- Job: the first link of a SCARA robot, from shoulder to elbow, 425 mm between vertical axes. 1,000 a year.
- Datum: the shoulder reducer's output face, z = 0, facing up. It is 66 mm across, with eight M8 threads on a 42 mm circle; its housing, 86 across, ends at z = -5, the housing's flange, 107 across, at z = -26, and the screw heads on the flange at z = -22.
- Elbow reducer: output face at z = +3, facing down, 56 across, eight M6 threads on 32. Its housing is 72 across, with a flange 93 across from z = +21 to +31.
- The outer arm's underside sweeps at z = +31. A stop, 22 across, hangs from it to z = +17, 136 mm from the elbow's axis, and meets the link's sides at ±152°.
- Two fixed stops, 22 across, stand on the base at radius 79 and ±150°, from z = -44 to -30. The link carries a like stop on an M10 screw, to meet them at ±134°. Users may want either end 22° shorter.
- A conduit fitting, 38 across, stands on the base at radius 109 and 180°, up to z = -13, and a 34 mm conduit rises from it. The link passes beside both.
- A cover, 92 x 2 mm, with four M3 screws on 81, lies flush over the shoulder screws.
- Torque: 134 N m at the shoulder, 55 N m at the elbow.
- A force of 38 N, 275 mm to the side of the elbow, may move its point by 0.1 mm through twist.

Twist decides the section. A closed box of about 100 x 43 mm with 4.5 mm walls has a torsion constant of 1.2 million mm⁴. Leaving out its holes and hubs, the 38 N turns it by 10,450 x 340 / (26,000 x 1.2 million) = 0.0001 rad, or 0.03 mm at 275 mm. An open channel would be some 200 times softer.

A closed room cannot be milled, so the link is cast in A356 in a metal die round a sand core. Three 36 mm holes in the floor hold the core and let it out.

Both hubs sink round their reducers, and 10 mm webs take the screws. The rims of the hubs have 1 mm of stock. They are faced first and serve as the datum for both seats, which sets the seats' 3 mm difference in height. Three M10 holes at radius 79, at 0 and ±22°, take the stop and a further one that shortens the range. The underside rises 7 mm between the hubs.

CAD program (CadQuery, mm):

```python
"""Inner link. Here z = 0 is the faced underside of its hubs; the brief's datum, the shoulder reducer's output face, is at z = 29."""

import math
import cadquery as cq

INNER = 425
FOOT_Z, LINK_Z, ARM_Z = 95, 290, 350
DRAFT, STOCK, CAST_FILLET = 1, 1, 1.5  # of the castings: degrees, metal left for machining, inside corners
SHEET = 2  # cover over the shoulder's screws
LEAD_IN = 0.5
EDGE_BREAK = LEAD_IN  # chamfer of the cut edges that a hand meets
PITCH = {3: 0.5, 4: 0.7, 5: 0.8, 6: 1, 8: 1.25, 10: 1.5}  # ISO coarse threads
CLEAR = {3: 3.4, 4: 4.5, 5: 5.5, 6: 6.6, 8: 9, 10: 10.5}


def circle_of(count, pcd, start=0, at=(0, 0)):
    return [polar(pcd / 2, start + k * 360 / count, at) for k in range(count)]


def polar(r, angle, at=(0, 0)):
    return at[0] + r * math.cos(math.radians(angle)), at[1] + r * math.sin(math.radians(angle))


BASE_H = 180
STOP_D = 22
J1_STOP_R = 79
STOP_SCREW = 10
STOP_BOSS_H = 22
GEAR1_OUT_H, GEAR1_OUT_D, GEAR1_BOLT, GEAR1_BOLT_PCD = 36, 66, 8, 42
GEAR2_OUT_H, GEAR2_OUT_D, GEAR2_BOLT, GEAR2_BOLT_PCD = 28, 56, 6, 32
GEAR_BOLTS = 8
FLANGE1_RIM = 8
GEAR1_Z = FOOT_Z + BASE_H + FLANGE1_RIM
LINK_H, LINK_HUB_R, LINK_R, LINK_WAIST, LINK_EDGE = 55, 60, 53, 140, 2.5
ARCH, ARCH_X = 7, (45, 70, 330, 385)
RIB_T, HUB_RIBS = 4, range(0, 360, 60)  # tie the shoulder's hub to its drum
CORE_X, PRINT_D, PRINTS = (45, 385), 36, [(135, 0), (230, 0), (320, 0)]  # the core is held and shaken out through holes in the floor
LINK_STOP_ANGLES = (0, -22, 22)  # a further stop in an outer hole takes that angle off one end of J1's range
LINK_STOPS = [polar(J1_STOP_R, a) for a in LINK_STOP_ANGLES]
LINK_WALL, LINK_TOP, WEB_T, PILOT = 4.5, 5, 10, 3
LINK_DRUMS = [(2 * (LINK_HUB_R - LINK_WALL), (0, 0)), (2 * (LINK_R - LINK_WALL), (INNER, 0))]  # bore and centre of each hub's rim
SEAT1, SEAT2 = GEAR1_Z + GEAR1_OUT_H - LINK_Z, ARM_Z - GEAR2_OUT_H - LINK_Z
WELL1_D, WELL2_D, HUB1_D, SINK2_D, SINK2, HEADS2_D = 70, 78, 92, 96, 6.5, 46
ELBOW_HOLD = circle_of(2, 67, 90, (INNER, 0))  # two M4 screws hold the elbow's end down while its seat is bored
LID_D, LID_SCREWS = 92, circle_of(4, 81, 45)  # flush cover over the shoulder's screws


def level(z):
    return cq.Workplane("XY", origin=(0, 0, z))


def rod(d, z0, z1, places=((0, 0),)):
    return level(z0).pushPoints(list(places)).circle(d / 2).extrude(z1 - z0)


def cone(d0, d1, z0, z1, places=((0, 0),)):
    tool = cq.Solid.makeCone(d0 / 2, d1 / 2, z1 - z0, cq.Vector(0, 0, z0))
    return cq.Workplane("XY").pushPoints(list(places)).eachpoint(lambda at: tool.moved(at))


def holes(steps, face, way, places):
    """Stepped holes from their (diameter, depth) corners; they go up from a face or (way < 0) down."""
    outline = [(0, 0), *((d / 2, depth) for d, depth in steps)]
    if steps[-1][0] > 0:
        outline.append((0, steps[-1][1]))
    outline = [(r, face + math.copysign(1, way) * depth) for r, depth in outline]
    tool = cq.Workplane("XZ").polyline(outline).close().revolve(360, (0, 0, 0), (0, 1, 0)).val()
    return cq.Workplane("XY").pushPoints(list(places)).eachpoint(lambda at: tool.moved(at))


def seat(d, mouth, floor, at=(0, 0)):
    """A bore with a lead-in at its mouth."""
    return holes([(d + 2 * LEAD_IN, 0), (d, LEAD_IN), (d, abs(floor - mouth))], mouth, floor - mouth, [at])


def drill_depth(d, depth):
    return depth + 2.5 * PITCH[d]


def blind(d, depth, drill, floor):
    """A tapped or reamed length, and under it the drill's, which ends in its point."""
    return [(d, 0), (d, depth), (drill, depth), (drill, floor), (0, floor + 0.3 * drill)]


def tapped(d, face, depth, places):
    """Blind tapped holes; a negative depth goes down."""
    return holes(blind(d, abs(depth), d - PITCH[d], drill_depth(d, abs(depth))), face, depth, places)


def hung(x0, x1, width, z, depth):
    """What hangs from a room's roof: a bar that narrows downward by the draft angle."""
    narrowing = 2 * depth * math.tan(math.radians(DRAFT))
    return (
        cq.Workplane("XY", origin=((x0 + x1) / 2, 0, z))
        .rect(x1 - x0, width)
        .workplane(offset=-depth)
        .rect(x1 - x0 - narrowing, width - narrowing)
        .loft()
    )


def break_mouths(d, face, way, places):
    """Chamfers the mouths of holes that go up from a face or (way < 0) down."""
    return holes([(d + 2 * EDGE_BREAK, 0), (d - 2 * EDGE_BREAK, 2 * EDGE_BREAK)], face, way, places)


def creases(part):
    """The inside corners at which two faces meet at an angle."""
    solid = part.solids().val()
    found = []
    for e in solid.Edges():
        faces = e.ancestors(solid, "Face").Faces()
        if len(faces) != 2:
            continue
        middle = e.positionAt(0.5)
        n0, n1 = [f.normalAt(middle) for f in faces]
        # square to the bisector there is metal only beside an inside corner
        if math.degrees(n0.getAngle(n1)) > 3 and solid.isInside(middle + (n0 - n1) * 0.05):
            found.append(e)
    return found


def link_outline(inset, z):
    """Two circles joined by their tangents; the second runs on straight."""
    r0, r1 = LINK_HUB_R - inset, LINK_R - inset
    a = math.degrees(math.acos((r0 - r1) / LINK_WAIST))
    turn, bend = (90 - a) / 2, 10 * r0  # the waist's corner is rounded
    centre = (LINK_WAIST + (r1 + bend) * math.tan(math.radians(turn)), r1 + bend)
    p = polar(r0, a)
    b0, b1, b2 = [polar(bend, 270 - k * turn, centre) for k in (2, 1, 0)]
    return (
        level(z)
        .moveTo(*p)
        .lineTo(*b0)
        .threePointArc(b1, b2)
        .lineTo(INNER, r1)
        .threePointArc((INNER + r1, 0), (INNER, -r1))
        .lineTo(b2[0], -b2[1])
        .threePointArc((b1[0], -b1[1]), (b0[0], -b0[1]))
        .lineTo(p[0], -p[1])
        .threePointArc((-r0, 0), p)
        .close()
    )


def link_body():
    return link_outline(0, -STOCK).extrude(LINK_H + STOCK, taper=DRAFT).faces(">Z").edges().fillet(LINK_EDGE)


def link_arch():
    x0, x1, x2, x3 = ARCH_X
    return (
        cq.Workplane("XZ")
        .polyline([(2 * x0 - x1, -ARCH), (x1, ARCH), (x2, ARCH), (2 * x3 - x2, -ARCH)])
        .close()
        .extrude(2 * LINK_HUB_R, both=True)
    )


def link_core():
    """The closed room between the two drums, which makes the link stiff in torsion, with its prints."""
    roof, floor = LINK_H - LINK_TOP, ARCH + LINK_WALL
    plan = (
        cq.Sketch()
        .face(link_outline(LINK_WALL, 0).val())
        .push([(sum(CORE_X) / 2, 0)])
        .rect(CORE_X[1] - CORE_X[0], 2 * LINK_HUB_R, mode="i")
        .reset()
        .push([(0, 0)])
        .circle(LINK_HUB_R - 0.5, mode="s")
        .reset()
        .push([(INNER, 0)])
        .circle(LINK_R - 0.5, mode="s")
        .reset()
        .clean()
        .vertices("<X or >X")
        .fillet(4)
        .reset()
    )
    core = level(floor).placeSketch(plan).extrude(roof - floor, taper=DRAFT).faces("|Z").edges().fillet(2)
    for angle in LINK_STOP_ANGLES:
        boss = (
            level(0)
            .pushPoints([polar(J1_STOP_R - STOP_D / 2, angle)])
            .slot2D(2 * STOP_D + 1, STOP_D + 1, angle)
            .extrude(STOP_BOSS_H, taper=DRAFT)
        )
        core = core.cut(boss)
    return core.union(rod(PRINT_D, -PRINT_D / 2, floor, PRINTS))


def cast_inner_link():
    roof, elbow, hub_z = LINK_H - LINK_TOP, [(INNER, 0)], SEAT1 - PILOT
    drum1, drum2 = (d for d, centre in LINK_DRUMS)
    drum = cone(drum1, drum1 - 2 * roof * math.tan(math.radians(DRAFT)), -STOCK, roof).cut(
        cone(HUB1_D - 2, HUB1_D, hub_z, roof)
    )
    rib = hung(HUB1_D / 2 - RIB_T, LINK_HUB_R, RIB_T + 0.8, roof, roof - hub_z - RIB_T)
    for angle in HUB_RIBS:
        drum = drum.cut(rib.rotate((0, 0, 0), (0, 0, 1), angle))
    cast = (
        link_body()
        .cut(link_arch())
        .union(cone(STOP_D, STOP_D + 1, -STOCK, ARCH + 1, LINK_STOPS))
        .cut(drum)
        .cut(cone(drum2, drum2 - 1, -STOCK, SEAT2 - WEB_T - STOCK, elbow))
        .cut(cone(GEAR1_OUT_D - 3, GEAR1_OUT_D - 3.5, hub_z, SEAT1 - STOCK))
        .cut(cone(WELL2_D, WELL2_D + 1, SEAT2 + PILOT, LINK_H, elbow))
        .cut(cone(GEAR2_OUT_D - 3.5, GEAR2_OUT_D - 3, SEAT2 + STOCK, SEAT2 + PILOT, elbow))
    )
    return cast.newObject(creases(cast)).fillet(CAST_FILLET).cut(link_core())


elbow = (INNER, 0)
# the faced rims of both hubs are the datum of both seats
facing = (
    cq.Workplane("XY", origin=(INNER / 2, 0, -STOCK))
    .rect(3 * INNER, 2 * INNER)
    .extrude(STOCK + EDGE_BREAK)
    .cut(link_outline(0, EDGE_BREAK).extrude(-EDGE_BREAK, taper=45))
)
link = cast_inner_link().cut(facing)
for d, centre in LINK_DRUMS:
    link = link.cut(break_mouths(d, 0, 1, [centre]))

result = (
    link.cut(seat(GEAR1_OUT_D, SEAT1 - PILOT, SEAT1))
    .cut(rod(WELL1_D, SEAT1 + WEB_T, LINK_H))
    .cut(rod(CLEAR[GEAR1_BOLT], SEAT1, LINK_H, circle_of(GEAR_BOLTS, GEAR1_BOLT_PCD)))
    .cut(seat(LID_D + 0.6, LINK_H, LINK_H - SHEET))
    .cut(tapped(3, LINK_H - SHEET, -7, LID_SCREWS))
    .cut(seat(GEAR2_OUT_D, SEAT2 + PILOT, SEAT2, elbow))
    .cut(seat(SINK2_D, LINK_H, LINK_H - SINK2, elbow))
    .cut(rod(HEADS2_D, 0, SEAT2 - WEB_T, [elbow]))
    .cut(rod(CLEAR[GEAR2_BOLT], 0, SEAT2, circle_of(GEAR_BOLTS, GEAR2_BOLT_PCD, 0, elbow)))
    .cut(rod(CLEAR[4], 0, SEAT2 + PILOT, ELBOW_HOLD))
    .cut(rod(STOP_SCREW, 0, STOP_BOSS_H, LINK_STOPS))
)
```
